Between a robot's shoulder and elbow, one straight piece carries the load and houses the drive that rolls the forearm.

Measured from its lower end face:

- The casting below has a spigot 102 mm across and 32 long, and a flat shoulder 123 across. Bosses inside the spigot can take radial screws at four places, 90° apart and 11 up.
- The drive enters from above. Its body is 107 across and seats at 120.5; its motor, 66 across, points down. Eight M4 screws on a 75 circle come from below, 15° to either side of each radial screw.
- A loose ring, 119 across, covers the drive from 157.5 upward.
- The drive's board lies at 55. Leads bend round it and need 104 across.

Loads at the lower joint: 290 N m of bending and 155 N m of twist, both at peak. The joint mustn't shift. Yearly need: 60.

Everything here is round and on one axis, so the piece is turned from thick 6061 tube, with its bulkhead left in. No pattern is needed, and the seats for spigot and drive come out true to each other.

The mouth is bored 102.02 and is 10.5 mm thick. Four counterbored holes take fitted screws with 6 mm shoulders, to be reamed together with the spigot so that nothing can shift. Under bending the end faces press on one side and the two far screws pull: 290 / (2 × 0.1) = 1.45 kN each. With 0.7 kN of twist across it, that is 60 MPa on the 6 × 4.5 mm of shoulder that the thick mouth allows.

Above the spigot the bore widens to 110 for the leads, and still leaves nearly 5 mm of wall. The 6 mm bulkhead carries the drive on a 66.04 pilot. Outside, the tube tapers from 123 to 118, to meet the covering ring.

CAD program (build123d, mm):

```python
"""Upper arm tube. Its four fitted screws carry twist and bending in shear; their holes are reamed with the spigot's, the two end faces clamped together.

z runs up the arm from the shoulder's pitch axis; the lower end face lies at z = 107."""

import math
from dataclasses import dataclass
from build123d import *

J3_RING = 273
CLEAR = {2: 2.2, 3: 3.4, 4: 4.5, 5: 5.5, 6: 6.6, 8: 9}
EDGE, LEAD, GROOVE_EDGE = 0.3, 0.5, 0.2  # broken edges, lead-in chamfers, the edges of seam grooves
SLIP = 0.04
SPLINE_BOLTS = 12
SHIM = 0.2
TUBE_FLANGE = 3
SHIELD = 4
SHIELD_RIM = 2.5
NIP = 0.03
ROLLER_W = 8
ROLLER_RINGS = 16
SENSOR_PROUD = 3.5
ENCODER_H = 5
ENCODER_POST = 12.5
TAIL_BEARING = (24.5, 28, 6.2, 10.2)
INSULATOR_T = 0.5
BLUE_W = 8.5


@dataclass(frozen=True, eq=False)
class ServoBoard:
    """The round board behind a drive. Sockets: angle, radius of the mouth, height of the lead, how far the plug stands out. Those at the bore face inward."""
    name: str
    d: float
    phase_d: float  # the motor's three cores, and their pitch in the plug
    phase_pitch: float
    sockets: dict


DRIVE_BOARD = ServoBoard("Drive board", 74, 2.1, 3.5, {  # cores of 1.5 mm2
    "motor": (0, 36, 2.6, 7), "brake": (48, 35.5, 1.3, 1), "thermistor": (-28, 36, 2, 1), "encoder": (205, 35.5, 2, 1), "rim power": (145, 36, 2.6, 7), "rim bus": (114, 35, 1.4, 1),
    "bore power": (238, 17, 2.6, 7), "bore bus": (294, 12.5, 1.4, 1), "gauge": (95, 13, 2, 1)})
WRIST_BOARD = ServoBoard("Wrist board", 66, 1.2, 4, {  # cores of 0.5 mm2; plugged up, it passes the pilot in the wrist housing
    "motor": (0, 31, 1.3, 1), "brake": (34, 31.5, 1.3, 1), "thermistor": (-31, 31.5, 2, 1), "encoder": (208, 31.5, 2, 1), "rim power": (146, 31, 1.4, 1), "rim bus": (111, 31, 1.4, 1),
    "bore power": (238, 12.5, 1.4, 1), "bore bus": (312, 12.5, 1.4, 1), "gauge": (95, 13, 2, 1), "tool": (166, 12.5, 1.4, 1)})


@dataclass(frozen=True)
class Drive:
    """One size of joint drive. Its z runs toward the output, from the circular spline's seat."""
    name: str
    gear: int  # strain wave set: size, ratio, circular spline, its screws, pitch circle, cup and boss
    ratio: int
    spline_d: float
    spline_w: float
    circle: float
    bolt: int
    teeth_d: float
    cup_l: float
    boss_d: float
    boss_bore: float
    boss_circle: float
    boss_t: float
    stator_d: float  # frameless motor
    stack: float
    winding: float
    gap_d: float
    rotor_bore: float
    tube_d: float  # cable tube
    tube_bore: float
    shaft_d: float  # rotor bearings and shaft seal
    ball_d: float
    ball_w: float
    seal_d: float
    roller_d: float  # crossed roller bearing's bore
    plate: float  # torque sensor
    hub_d: float
    hub_t: float
    rim_d: float
    skirt_bore: float
    out_circle: float
    spoke: float  # at peak torque 120 MPa at most in the fillets; the spokes yield at four times that torque, long after the gear's teeth slip
    spoke_fillet: float
    body_d: float  # housings
    neck_d: float
    floor: float
    can_d: float
    flange_d: float
    flange_t: float
    flange_sink: float
    ring_d: float  # bearing ring
    ring_t: float
    ring_circle: float
    ring_screws: int
    brake_d: float
    brake_l: float
    brake_circle: float
    bulkhead: float  # the link's walls that the screws pass
    out_grip: float
    lengths: tuple  # screws: spline, mount, cup, output, bearing ring; the output's dowel
    flanged: bool = False  # mounted by a flange at the output, not by the spline's screws

    hub_z = property(lambda s: s.cup_l + SHIM)
    top = property(lambda s: s.hub_z + s.plate)
    face = property(lambda s: s.top - SHIM)
    ring_top = property(lambda s: s.top - SENSOR_PROUD)
    roller_top = property(lambda s: s.ring_top - s.ring_t)
    roller_z = property(lambda s: s.roller_top - ROLLER_W)
    ring_seat = property(lambda s: s.roller_top - RING_PILOT)
    roller_od = property(lambda s: s.roller_d + ROLLER_RINGS)
    sensor_d = property(lambda s: s.roller_d + 5)
    lock_d = property(lambda s: s.roller_d - 2)
    spanner_circle = property(lambda s: s.roller_d + 2.4)
    collar_z = property(lambda s: s.roller_z - (2 if s.flanged else 4))
    tube_z = property(lambda s: s.cup_l - s.boss_t - TUBE_FLANGE)
    seat = property(lambda s: -s.spline_w - s.flange_t)
    shield_d = property(lambda s: math.ceil(max(s.stator_d, s.teeth_d) + 4))
    shield_seat = property(lambda s: -s.spline_w - SHIELD_RIM)
    shield_z = property(lambda s: -s.spline_w - SHIELD)
    front_ball = property(lambda s: s.shield_z - 1 - s.ball_w)
    stack_z = property(lambda s: s.front_ball - 2 - s.stack)
    wall_z = property(lambda s: s.stack_z - s.winding - 1.5)
    rear_ball = property(lambda s: s.wall_z - s.ball_w)
    back = property(lambda s: s.rear_ball - 2)
    brake_z = property(lambda s: s.back - s.brake_l)
    tail = property(lambda s: s.brake_z - ENCODER_H)
    tube_end = property(lambda s: s.brake_z - TAIL_BEARING[3])
    board_z = property(lambda s: s.brake_z - ENCODER_POST)
    board = property(lambda s: WRIST_BOARD if s.flanged else DRIVE_BOARD)
    gauge_board_z = property(lambda s: s.hub_z + s.hub_t + INSULATOR_T)
    wave_bore = property(lambda s: s.shaft_d - 2)
    brake_bore = property(lambda s: s.shaft_d - 1)
    magnet_bore = property(lambda s: s.shaft_d - 2.5)
    tail_d = property(lambda s: s.tube_d - 0.5)
    roller_floor = property(lambda s: s.roller_z + NIP - SHIM)
    spreader_seat = property(lambda s: s.brake_d + 1)
    rear_d = property(lambda s: s.brake_d + (0 if s.flanged else 5.5))  # over the brake, or over the heat spreader round it


MEDIUM = Drive("Medium", gear=25, ratio=100, spline_d=85, spline_w=10, circle=75, bolt=4, teeth_d=63.5, cup_l=21.8, boss_d=40, boss_bore=20, boss_circle=30, boss_t=6.2,
               stator_d=60, stack=25, winding=4.5, gap_d=43, rotor_bore=33, tube_d=17, tube_bore=14, shaft_d=25, ball_d=32, ball_w=4, seal_d=32,
               roller_d=80, plate=9, hub_d=39, hub_t=7, rim_d=58, skirt_bore=72, out_circle=66, spoke=12, spoke_fillet=1.7,
               body_d=107, neck_d=95, floor=8, can_d=66, flange_d=107, flange_t=8, flange_sink=4.5, ring_d=107, ring_t=6, ring_circle=101, ring_screws=12,
               brake_d=60, brake_l=13, brake_circle=50, bulkhead=6, out_grip=5, lengths=(20, 30, 16, 12, 10, 10))
LONG_ANGLES = [k * 360 / SPLINE_BOLTS for k in range(SPLINE_BOLTS) if k % 3]  # of the eight screws that hold the drive in the tube
RING_PILOT = 1.5
RADIAL_ANGLES = (45, 135, 225, 315)
UPPER_ROOT_NECK = ((107, -61.5, 61.5, 61.5, 2), (96, -61.5, 59.5, 61.3, 2), (82, -62.5, 55.5, 61, 2.1), (66, -67.5, 51, 60.3, 2.3), (48, -79, 46, 59, 2.6), (24, -91, 39, 57, 3), (-14, -94, 27.5, 54, 3.4))
TUBE_START, TUBE_DS, TUBE_BORE, TUBE_RAMP = UPPER_ROOT_NECK[0][0], (123, 118), 110, 7  # upper-arm tube; behind the spigot its bore widens over the ramp's length
TUBE_SCREW = 11
TUBE_SINK = (10.5, 4)
TUBE_BAND = 20
TUBE_LINE, TUBE_GROOVE = 8, (0.8, 0.4)  # the seam line that runs from screw to screw
SPIGOT_D = 102
SPIGOT_L = 32
FITTED = (6, 12)
ACROSS = Rot(0, 90, 0)


def polar(r, angle):
    return r * math.cos(math.radians(angle)), r * math.sin(math.radians(angle))


def around(d, angles, z=0):
    """Places on a bolt circle."""
    return [Pos(*polar(d / 2, a), z) for a in angles]


def radial(r, z, angles=RADIAL_ANGLES):
    """Places on a round face, each with its z pointing outward."""
    return [Rot(0, 0, a) * Pos(r, 0, z) * ACROSS for a in angles]


def corners(rows):
    """A turned outline as (radius, z), from rows of (diameter, z) or (diameter, z, chamfer)."""
    plain, out = [(row[0] / 2, row[1]) for row in rows], []
    for k, row in enumerate(rows):
        here = plain[k]
        if len(row) == 2:
            out.append(here)
            continue
        for other in (plain[k - 1], plain[(k + 1) % len(rows)]):
            share = row[2] / math.dist(here, other)
            out.append((here[0] + (other[0] - here[0]) * share, here[1] + (other[1] - here[1]) * share))
    return out


def outline(rows):
    with BuildSketch(Plane.XZ) as half:
        with BuildLine():
            Polyline(*corners(rows), close=True)
        make_face()
    return half.sketch


def groove_rows(d, z, width, depth):
    """A seam groove from z upward, with broken edges."""
    return [(d, z, GROOVE_EDGE), (d - 2 * depth, z), (d - 2 * depth, z + width), (d, z + width, GROOVE_EDGE)]


TUBE_END = J3_RING - BLUE_W
J3_Z = J3_RING - MEDIUM.ring_top
CHAMBER_END = J3_Z + MEDIUM.seat - MEDIUM.bulkhead - 4  # of the wide bore round the drive's leads


def tube_rows():
    s, seat, band = MEDIUM, J3_Z + MEDIUM.seat, TUBE_START + SPIGOT_L
    return [(SPIGOT_D + 0.02, TUBE_START, LEAD), (TUBE_DS[0], TUBE_START, 1), *groove_rows(TUBE_DS[0], TUBE_START + TUBE_LINE, *TUBE_GROOVE),
            (TUBE_DS[0], TUBE_START + TUBE_BAND), (TUBE_DS[1], TUBE_END, EDGE), (s.body_d + 2 * SLIP, TUBE_END, LEAD),
            (s.body_d + 2 * SLIP, seat), (s.can_d + SLIP, seat, LEAD), (s.can_d + SLIP, seat - s.bulkhead, EDGE), (SPIGOT_D + 0.02, seat - s.bulkhead),
            (SPIGOT_D + 0.02, CHAMBER_END), (TUBE_BORE, CHAMBER_END), (TUBE_BORE, band + TUBE_RAMP), (SPIGOT_D + 0.02, band)]


with BuildPart() as tube:
    revolve(outline(tube_rows()), Axis.Z)
    with Locations(*around(MEDIUM.circle, LONG_ANGLES, J3_Z + MEDIUM.seat)):
        Hole(CLEAR[MEDIUM.bolt] / 2, MEDIUM.bulkhead + 1)
    with Locations(*radial(TUBE_DS[0] / 2, TUBE_START + TUBE_SCREW)):
        CounterBoreHole(FITTED[0] / 2, TUBE_SINK[0] / 2, TUBE_SINK[1], FITTED[1])

result = tube.part
```
